- Joins an X-ray detector to the steel vacuum chamber of an electron microscope, and carries it.
- Datum: specimen point. The detector's axis runs from it to the left, rising 30°; distances below are along this axis unless stated.
- Chamber: a 38 mm socket on the axis with its floor at 136, and a 24 mm passage beyond. The chamber's upper left edge lies 137 left of the datum and 95 above it.
- Detector: a flat flange with a 24 mm bore seats at 192, square to the axis. Its four M5 screws, on a 52 circle at 45° to the level, reach 8 past that face.
- A 19.05 mm probe tube slides through by 30.
- Load: detector of about 25 kg when full, with its centre of gravity up to 385 left of the datum when backed off; air pressure outside.
- High vacuum inside, room air outside.
- Yearly need: 60.

A round neck with a round head suits the lathe, so the port is turned from 304 stainless. It welds to the chamber, and its bare sealing face does not rust.

The neck is 37.9 across, a slip fit in the 38 socket, and stands on the socket's floor while it is welded. It is 42 long, which holds the back of the head 12 clear of the chamber's edge and leaves room for the weld. The 24 bore gives the probe 2.5 all round.

The neck is the weakest section. The detector bends it with 245 N × 248 mm = 61 N m, and 61,000 ÷ 4,490 mm³ gives 14 MPa, which is low for 304.

The head is 64 across, to hold the M5 threads on their 52 circle outside the seal groove. At 14 thick it keeps the 11 deep holes blind. The groove, 3.9 × 2.3 on a mean diameter of 31, takes 3 mm cord and squeezes it 23% when the faces meet.

The model, in build123d:

```python
"""X ray port. The origin is the middle of the sealing face, 192 from the specimen point; z runs out along the detector's axis, and x is level."""

from math import cos, dist, radians, sin, tan
from typing import NamedTuple
from build123d import *

UP = (0, 0, 1)
RIGHT = (1, 0, 0)
ORIGIN = (0, 0, 0)
HOME = Location()
ADD, CUT = Mode.ADD, Mode.SUBTRACT
UNDER_TIP = {2: 1.5, 3: 2, 4: 2.5, 5: 3, 6: 3.5, 8: 4, 10: 5}  # a blind tapped hole is so much deeper than its screw
DOVETAIL_FLOOR, DOVETAIL_ANGLE, DROP_IN = 6, 60, 6.5
LEAD_IN = 0.5


class Cord(NamedTuple):
    """The cord of an FKM face seal and its groove: squeezed 23 to 24% to a metal stop."""
    d: float
    width: float
    depth: float


CORD = Cord(3, 3.9, 2.3)


class Bolts(NamedTuple):
    """A set of like screws: thread, length, what they clamp, where their heads bear, and how deep these are sunk."""
    m: float
    length: float
    grip: float
    places: list
    sink: float = 0
    kind: str = "ISO4762"


def facing(way, point=ORIGIN):
    """A place whose z axis points that way; its x axis is level."""
    across = Vector(UP).cross(Vector(way))
    return Plane(point, across if across.length > 1e-6 else RIGHT, way).location


def circle_of(seat, d, count, z=0, start=45):
    return [seat * Rot(0, 0, start + 360 * k / count) * Pos(d / 2, 0, z) for k in range(count)]


def heading(azimuth, rise=0):
    return (cos(radians(azimuth)) * cos(radians(rise)), sin(radians(azimuth)) * cos(radians(rise)), sin(radians(rise)))


BEAM_X, BEAM_Y = -18, 280  # the optical axis
SPECIMEN_Z = 950


def on_beam(z):
    return Pos(BEAM_X, BEAM_Y, z)


SPECIMEN = on_beam(SPECIMEN_Z)
TAKE_OFF = 30
XRAY_WAY = heading(180, TAKE_OFF)
XRAY = SPECIMEN * facing(XRAY_WAY)  # z runs out along the detector, x to the front
XRAY_PORT = (136, 192)
PORT_D = 38
PORT_SEAL = 31
XRAY_FLANGE_S = (XRAY_PORT[1], 224)
CRYOSTAT_S = (375, 415, 510)
XRAY_FLANGE, CRYOSTAT, XRAY_RAIL = (XRAY * Pos(0, 0, s) for s in (XRAY_FLANGE_S[0], CRYOSTAT_S[0], XRAY_FLANGE_S[1]))
XRAY_FLANGE_BOLTS = Bolts(5, 16, 8, circle_of(XRAY_FLANGE, 52, 4, 8), 24)
STANDING = (Align.CENTER, Align.CENTER, Align.MIN)


def outline(points):
    """A closed sketch through (u, v) or (u, v, corner radius)."""
    corners = [p[:2] for p in points]
    area = sum(a[0] * b[1] - a[1] * b[0] for a, b in zip(corners, corners[1:] + corners[:1]))
    with BuildSketch() as sketch:
        Polygon(*(corners if area > 0 else corners[::-1]), align=None)
        for radius in sorted({p[2] for p in points if len(p) > 2 and p[2]}):
            fillet([v for v in sketch.vertices() if any(p[2:] == (radius,) and dist(p[:2], (v.X, v.Y)) < 1e-4 for p in points)], radius)
    return sketch.sketch


def boss(d, span, *places, mode=ADD):
    """A cylinder at each place, over span along its z."""
    with Locations(*[place * Pos(0, 0, min(span)) for place in places or [HOME]]):
        Cylinder(d / 2, abs(span[1] - span[0]), align=STANDING, mode=mode)


def bore(d, span, *places):
    boss(d, span, *places, mode=CUT)


def revolved(points, mode=ADD, seat=HOME):
    """A closed profile of (radius, z) or (radius, z, corner radius), turned about z."""
    revolve(seat * Plane.XZ.location * outline(points), Axis.Z.located(seat), mode=mode)


def turned(start, *steps, lead=(0, 0), mode=ADD, seat=HOME):
    """A stepped round from z = start: each step is (diameter, to z), or (diameter, end diameter, to z) for a cone; lead chamfers its two ends."""
    points, z = [(0, start)], start
    for step in steps:
        points += [p for p in ((step[0] / 2, z), (step[-2] / 2, step[-1])) if p != points[-1]]
        z = step[-1]
    flare = 1 if mode == CUT else -1
    if lead[0]:
        points[1:2] = [(points[1][0] + flare * lead[0], start), (points[1][0], start + lead[0])]
    if lead[1]:
        points[-1:] = [(points[-1][0], z - lead[1]), (points[-1][0] + flare * lead[1], z)]
    revolved(points + [(0, z)], mode, seat)


def local(seat, places):
    return [seat.inverse() * place for place in places]


def tap(seat, *sets):
    """Tapped or pilot holes for these screws, in the piece that sits at seat."""
    for screws in sets:
        d, spare = (round(0.8 * screws.m, 1), screws.m / 2) if screws.kind == "TAPPING" else (screws.m, UNDER_TIP[screws.m])
        bore(d, (-screws.length - spare, -screws.grip + 0.1), *local(seat, screws.places))


def groove_section(cord, dovetail):
    mouth, floor = (DOVETAIL_FLOOR - 2 * cord.depth / tan(radians(DOVETAIL_ANGLE)), DOVETAIL_FLOOR) if dovetail else (cord.width, cord.width)
    return [(-mouth / 2, 0), (mouth / 2, 0), (floor / 2, -cord.depth), (-floor / 2, -cord.depth)]


def seal_groove(d, seat, cord=CORD, dovetail=False):
    """A face groove of mean diameter d under the seat."""
    revolved([(d / 2 + x, z) for x, z in groove_section(cord, dovetail)], CUT, seat)
    if dovetail:
        bore(DROP_IN, (-cord.depth, 0), seat * Pos(0, d / 2))


with BuildPart() as part:
    start, end = XRAY_PORT
    turned(start - end, (PORT_D - 0.1, -14), (64, 0), lead=(LEAD_IN, 0))
    bore(24, (start - end, 0))
    seal_groove(PORT_SEAL, HOME)
    tap(XRAY_FLANGE, XRAY_FLANGE_BOLTS)

result = part.part
```
